Three spur gears in line carry the drive through a robot's wrist. The middle one idles on a ball bearing; design what holds that bearing.

Heights are from the milled floor of the gear room, in ductile iron 22 mm thick.
- In the floor, at the gear's centre, is a bore of 12 H7, 4.5 mm deep, and in its bottom an M6 thread, 9 mm deep.
- The bearing is 12 x 28 x 8 mm, stands at 12 to 20 mm, and its inner ring is 17 mm across at the shoulder.
- The gear's teeth run from 11 to 22 mm.
- A cover closes the room at 30.8 mm.
- Both neighbours push the gear the same way, with 1.2 kN together at the highest torque that the control allows, in either direction.

It runs in grease. The bearing must come off for service, and the inner ring must not creep. Make 1,500 a year.

I make a hollow stud with a screw through it, so that one M6 clamps the bearing's inner ring, the stud and the floor together. It is turned from C45 bar, with a 6.6 mm bore.

A spigot of 11.98 mm, 4 mm long, centres it in the floor. Above it a 16 mm collar, 12 mm high, lifts the bearing to its place. Sixteen is the useful limit, since the inner ring's shoulder is 17 mm and the collar must not touch the outer ring. The journal is 12 mm in diameter and 7.8 mm long, 0.2 mm shorter than the bearing, so the washer presses on the ring and stops it creeping.

The 1.2 kN acts 16 mm above the floor and makes 19 N m. In the hollow collar that is 50 MPa. A screw preload of about 9 kN keeps the collar's foot closed up to 28 N m. With a 3 mm washer the head ends at 29 mm, under the cover. The stud is blackened.

CAD program (build123d, mm):

```python
"""Idler stud. It stands along z, and the gear room's floor is at z = 70."""

import math
from build123d import *

UNIT = {"X": Vector(1, 0, 0), "Y": Vector(0, 1, 0), "Z": Vector(0, 0, 1)}
METRIC = {3: (0.5, 5.5, 2.5, 3.4, 6.5), 4: (0.7, 7, 3, 4.5, 8), 5: (0.8, 8.5, 4, 5.5, 9.5), 6: (1, 10, 5, 6.6, 11),
          8: (1.25, 13, 6, 9, 14), 10: (1.5, 16, 8, 11, 17), 12: (1.75, 18, 10, 13.5, 20), 16: (2, 24, 14, 17.5, 26)}
TAP_DRILL = {3: 2.5, 4: 3.3, 5: 4.2, 6: 5, 8: 6.8, 10: 8.5, 12: 10.2, 16: 14}


def winding(points):
    """1 for an outline that runs anticlockwise, else -1."""
    return 1 if sum(a[0] * b[1] - a[1] * b[0] for a, b in zip(points, points[1:] + points[:1])) > 0 else -1


def spot(axis, level, p=(0, 0)):
    return Vector({"X": (level, p[0], p[1]), "Y": (p[0], level, p[1]), "Z": (p[0], p[1], level)}[axis])


def toward(way, level=0, p=(0, 0), turn=0):
    """A place whose z points that way."""
    axis = way[1]
    plane = Plane(spot(axis, level, p), x_dir=UNIT["Y" if axis == "X" else "X"], z_dir=UNIT[axis] * int(way[0] + "1"))
    return plane.location * Rot(0, 0, turn)


def point(frame, *p):
    return (frame * Pos(*p)).position


def heading(frame, *v):
    return point(frame, *v) - frame.position


LEAD_IN = 0.6
LEG_FLOOR = 70
IDLER_SEAT_FLOOR = 65.5
IDLER_STUD = [(6.6, IDLER_SEAT_FLOOR + 0.5), (12 - 0.02, IDLER_SEAT_FLOOR + 0.5, 0.5), (12 - 0.02, LEG_FLOOR), (16, LEG_FLOOR), (16, 82), (12, 82), (12, 89.8, 0.5), (6.6, 89.8)]


def across(axis, level):
    return {"X": Plane.YZ, "Y": Plane.XZ, "Z": Plane.XY}[axis].offset(-level if axis == "Y" else level)


def corners(sketch, points, size):
    return [v for v in sketch.vertices() if any(p[2:] == (size,) and math.dist(p[:2], (v.X, v.Y)) < 1e-4 for p in points)]


def outline(points, plane=Plane.XY):
    with BuildSketch(plane) as sketch:
        Polygon(*[p[:2] for p in points[::winding(points)]], align=None)
        for radius in sorted({p[2] for p in points if len(p) > 2 and p[2]}):
            fillet(corners(sketch, points, radius), radius)
    return sketch.sketch


def circles(points, diameter, plane):
    with BuildSketch(plane) as sketch:
        with Locations(*[p[:2] for p in points]):
            Circle(diameter / 2)
    return sketch.sketch


def prism(axis, points, a, b, mode=Mode.ADD, frame=Location()):
    return extrude(frame * outline(points, across(axis, min(a, b))), amount=abs(b - a), dir=heading(frame, UNIT[axis]), mode=mode)


def rounds(axis, points, diameter, a, b, mode=Mode.ADD, frame=Location()):
    return extrude(frame * circles(points, diameter, across(axis, min(a, b))), amount=abs(b - a), dir=heading(frame, UNIT[axis]), mode=mode)


def turned(profile, axis="Z", at=(0, 0), mode=Mode.ADD, frame=Location()):
    points = [(p[0] / 2, *p[1:]) for p in profile]
    with BuildSketch(Plane.XZ) as sketch:
        Polygon(*[p[:2] for p in points], align=None)
        for size in sorted({p[2] for p in points if len(p) > 2}):
            chamfer(corners(sketch, points, size), size)
    place = frame * toward("+" + axis, 0, at, 7)
    return revolve(place * sketch.sketch, Axis(place.position, heading(place, 0, 0, 1)), mode=mode)


def ring(bore, diameter, a, b, edge=None):
    return [(d, z, *[edge] * bool(edge and d)) for d, z in ((bore, a), (diameter, a), (diameter, b), (bore, b))]


def swept(cut):
    """What the tools of a cut take away."""
    aside = dict(mode=Mode.PRIVATE, frame=cut.frame)
    if cut.kind == "face":
        return [prism(cut.axis, cut.points, cut.floor, cut.mouth, **aside)]
    if cut.kind == "back":
        return [turned(ring(cut.cored, cut.d, cut.floor, cut.mouth), cut.axis, at, **aside) for at in cut.points]
    if cut.kind == "seat":
        lip = cut.mouth + cut.side * 0.2
        profile = [(0, cut.floor), (cut.d, cut.floor), (cut.d, cut.mouth - cut.side * LEAD_IN), (cut.d + 2 * LEAD_IN + 0.4, lip), (0, lip)]
        return [turned(profile, cut.axis, at, **aside) for at in cut.points]
    if cut.kind == "sink":
        profile = [(0, cut.floor), (cut.d, cut.floor), (cut.d, cut.mouth - cut.side * (cut.cored - cut.d) / 2), (cut.cored, cut.mouth), (0, cut.mouth)]
        return [turned(profile, cut.axis, at, **aside) for at in cut.points]
    holes = [rounds(cut.axis, cut.points, cut.d, cut.floor, cut.mouth, **aside)]
    if cut.kind == "tap":
        holes.append(rounds(cut.axis, cut.points, TAP_DRILL[cut.d], cut.floor, cut.floor - cut.side * 2 * METRIC[cut.d][0], **aside))
    return holes


def machine(cuts):
    """Mills, bores, drills and taps the piece in hand."""
    for kinds in (("face", "back", "spot", "bore"), ("seat",), ("drill", "sink", "ream", "tap")):
        if chips := [solid for cut in cuts if cut.kind in kinds for shape in swept(cut) for solid in shape.solids()]:
            add(chips, mode=Mode.SUBTRACT)


profile = IDLER_STUD
cuts = ()

with BuildPart() as part:
    turned(profile)
    machine(cuts)

result = part.part
```
